Front half of a mascot robot's head; the drawings give its outer surface, with a curl on the right. Positions in mm are from the neck's axis, heights from the floor. A bracket inside, 46 in front of the axis, has screw holes at x = ±60, heights 402 and 444. On its front sits a display of 102 × 80 × 8 centred at 423, to be seen through a framed window. A camera with a 12 mm lens barrel looks out at 475; its board is held 31 in front of the axis at x = ±14, height 489. The back half meets this one 24 behind the axis, with screws at (±75, 381) and (±54, 468). The torso ends at 367, and a 28 mm shaft, already in place, rises from it. A hand may press on the crown with 100 N, 6 in front of the axis. 50 a year.

The curl, the face's recess and eleven inner bosses make a shape that would need a costly mould. Sintered PA12, sprayed, suits fifty a year. The shell is 2.5 mm thick, and the curl is hollow too.

The head has a floor 2 mm above the torso, so no hole opens as it turns. A 30 mm slot in the floor runs back to the seam, so the shell slides on past the shaft from the front.

Four bosses take tapping screws through the bracket. If they carried the 100 N alone, its 40 mm lever would pull on the lower pair with 100 × 40/42 = 95 N, or 48 N each. The screws reach 7.5 mm into the bosses, but 2.3 mm of that is their point. Over the 5.2 mm of full thread the pull makes 48/(π × 2.9 × 5.2) = 1.0 MPa.

The face is a recess of 98 × 76 mm with a 4 mm rim, on which window and frame sit. A stepped hole takes the lens barrel and a trim ring. A 3 mm lip at the seam enters the back half and lines it up.

The model, in CadQuery:

```python
"""Head front."""

import math
import cadquery as cq

NECK_Z = 367
CROWN_Z = 500
HEAD = ((NECK_Z + 2, 90, 70, 68, 0, 3, 0), (392, 89, 70, 67, 0, 3.1, 0), (415, 88, 69, 66, 0, 3.1, 0), (438, 86, 68, 63, -1, 3.1, 0), (458, 82, 66, 59, -3, 3.1, 0),
        (475, 74, 61, 52, -4, 3, 0), (488, 61, 52, 41, -5, 2.8, 0), (496, 43, 38, 27, -6, 2.5, 0), (CROWN_Z, 18, 19, 7, -6, 2.2, 0))
BACK_FULLNESS = 2.6  # the back's sections
HORN = ((444, -70, -9, 10, 14), (457, -73, -10, 17, 25), (471, -77, -11, 22, 29), (485, -81, -9, 22, 25), (498, -85, -6, 17, 18), (509, -83, -4, 10, 11), (516, -77, -3, 3, 4))
HORN_BLEND = 5
NECK_BLEND = 2
WALL = 2.5
PLAY = 0.25
HEAD_FLOOR_Z = HEAD[0][0] + WALL  # the head is closed below, so no gap opens as it turns
HEAD_SEAM = 24
LAP = 3
FACE_W, FACE_H, FACE_Z, FACE_Y, FACE_RIM = 98, 76, 423, -56, 4
LENS_Z, LENS_D, LENS_Y, LENS_RING_L = 475, 14, -60, 5
HEAD_BOLTS = [(s * x, z) for s in (1, -1) for x, z in ((75, 381), (54, 468))]
PILOT_29, PILOT_22 = 2.3, 1.7  # for tapping screws ST2.9 and ST2.2
SHAFT_FLANGE_D = 28
BRACKET_Y = -46
DISPLAY = (102, 80, 8)
FACE_HOLES = (120, 42)
CAMERA_Y, CAMERA_HOLES = -31, 28
FAR = 700


def grid(w, h):
    return [(x, y) for x in (w / 2, -w / 2) for y in (h / 2, -h / 2)]


def across(y):
    """The upright plane at y, with x to the head's own left (the right as seen from the front), y up and its normal to the front."""
    return cq.Workplane("XZ", origin=(0, y, 0))


def outline(z, half, front, back, widest, full, hollow):
    """One level section of the head: a full oval. A hollow above 0 would dip its front."""
    points = []
    for k in range(36):
        c, s = math.cos(math.radians(90 + 10 * k)), math.sin(math.radians(90 + 10 * k))
        power, reach, dip = (full, front + widest, hollow) if s < 0 else (min(full, BACK_FULLNESS), back - widest, 0)
        r = (abs(c) ** power + abs(s) ** power) ** (-1 / power)
        points.append((half * r * c, widest + reach * r * s + dip * math.exp(-((r * c / 0.3) ** 2)), z))
    points = [cq.Vector(*p) for p in points * 2]
    knots = (5, 13, 23, 31, 41)
    ways = {k: (points[k + 1] - points[k - 1]) * (2 / 3) - (points[k + 2] - points[k - 2]) * (1 / 12) for k in knots}
    return cq.Wire.assembleEdges([
        cq.Edge.makeSpline(points[a : b + 1], tangents=[ways[a], ways[b]], parameters=[float(i) for i in range(b - a + 1)], scale=False)
        for a, b in zip(knots, knots[1:])
    ])


def inset(rows, wall):
    """The rows of the surface that lies one wall further in; under the crown they sink as well."""
    out = []
    for k, row in enumerate(rows):
        a, b = rows[max(k - 1, 0)], rows[min(k + 1, len(rows) - 1)]
        slopes = [(a[i] - b[i]) / (b[0] - a[0]) for i in (1, 2, 3)]
        sink = wall * slopes[1] / math.hypot(1, slopes[1]) if k else 0
        out.append((row[0] - sink, *(size - wall * math.hypot(1, s) + sink * s for size, s in zip(row[1:4], slopes)), *row[4:]))
    return out


def skin(wall=0):
    return cq.Workplane(obj=cq.Solid.makeLoft([outline(*row) for row in inset(HEAD, wall)]))


def horn(wall=0):
    rows = HORN[1:-1] if wall else HORN
    sections = [
        cq.Wire.makeEllipse(a - wall, b - wall, cq.Vector(x, y, z), cq.Vector(0, 0, 1), cq.Vector(1, 0, 0))
        for z, x, y, a, b in rows
    ]
    return cq.Workplane(obj=cq.Solid.makeLoft(sections))


def before(y):
    """All that lies in front of y."""
    return cq.Workplane(origin=(0, y - FAR, -50)).box(FAR, FAR, FAR, centered=(True, False, False))


def above(z):
    return cq.Workplane(origin=(0, 0, z)).box(FAR, FAR, FAR, centered=(True, True, False))


def pins(y, points, d, length):
    """Round bosses or holes that start on the upright plane at y and run along its normal."""
    return across(y).pushPoints(points).circle(d / 2).extrude(length)


def tied_bosses(y, points, d, length, middle=(0, 0), reach=25):
    """Round bosses on the upright plane at y, each with a rib that runs outward into the wall."""
    bosses = pins(y, points, d, length)
    for x, z in points:
        angle = math.degrees(math.atan2(z - middle[1], x - middle[0]))
        rib = (
            across(y)
            .transformed(offset=(x, z, 0), rotate=(0, 0, angle))
            .center(reach / 2, 0)
            .rect(reach, WALL + 0.5)
            .extrude(length)
        )
        bosses = bosses.union(rib)
    return bosses


def head_body():
    return skin().faces("<Z").edges().fillet(NECK_BLEND)


def head_within(wall, more=0):
    """The room over the head's floor."""
    return skin(wall).intersect(above(HEAD_FLOOR_Z + more))


def make_head_front():
    face = [(x, FACE_Z + z) for x, z in grid(*FACE_HOLES)]
    camera = [(s * CAMERA_HOLES / 2, LENS_Z + CAMERA_HOLES / 2) for s in (1, -1)]
    display = (
        across(BRACKET_Y - DISPLAY[2] - PLAY)
        .center(0, FACE_Z)
        .rect(FACE_W + 2 * WALL, FACE_H + 2 * WALL)
        .extrude(25)
    )
    room = (
        head_within(WALL)
        .union(horn(WALL + 0.5))
        .cut(display)
        .cut(pins(BRACKET_Y, face, 7, 25))
        .cut(pins(CAMERA_Y, camera, 5.5, 25))
        .cut(pins(LENS_Y + LENS_RING_L + 5, [(0, LENS_Z)], LENS_D + 4, 20))
        .cut(tied_bosses(HEAD_SEAM + LAP, HEAD_BOLTS, 7, 13, middle=(0, FACE_Z)))
    )

    # the horn's root, where it leaves the head
    root = cq.selectors.BoxSelector((-110, -60, 440), (-40, 40, 499), boundingbox=True)
    shell = (
        head_body()
        .union(horn())
        .edges(root)
        .fillet(HORN_BLEND)
        .intersect(before(HEAD_SEAM))
        .union(head_within(WALL / 2 + 0.1, PLAY).intersect(before(HEAD_SEAM + LAP)))
        .cut(room)
    )

    # the floor slides on round the neck's shaft
    slot = (
        cq.Workplane(origin=(0, HEAD_SEAM, HEAD_FLOOR_Z))
        .slot2D(2 * HEAD_SEAM + SHAFT_FLANGE_D + 2, SHAFT_FLANGE_D + 2, 90)
        .extrude(-WALL)
    )
    recess = across(FACE_Y).center(0, FACE_Z).rect(FACE_W, FACE_H).extrude(25).edges("|Y").fillet(2)
    window = cq.Workplane(origin=(0, FACE_Y, FACE_Z)).box(FACE_W - 2 * FACE_RIM, 10, FACE_H - 2 * FACE_RIM)
    return (
        shell.cut(slot)
        .cut(recess)
        .cut(window)
        .cut(pins(LENS_Y + LENS_RING_L, [(0, LENS_Z)], LENS_D + 2 * PLAY, 15))
        .cut(pins(LENS_Y + LENS_RING_L, [(0, LENS_Z)], 12 + 2 * PLAY, -6))  # M12 lens barrel
        .cut(pins(BRACKET_Y, face, PILOT_29, 8.5))
        .cut(pins(CAMERA_Y, camera, PILOT_22, 6.5))
        .cut(pins(HEAD_SEAM + LAP, HEAD_BOLTS, PILOT_29, 9))
    )


result = make_head_front()
```
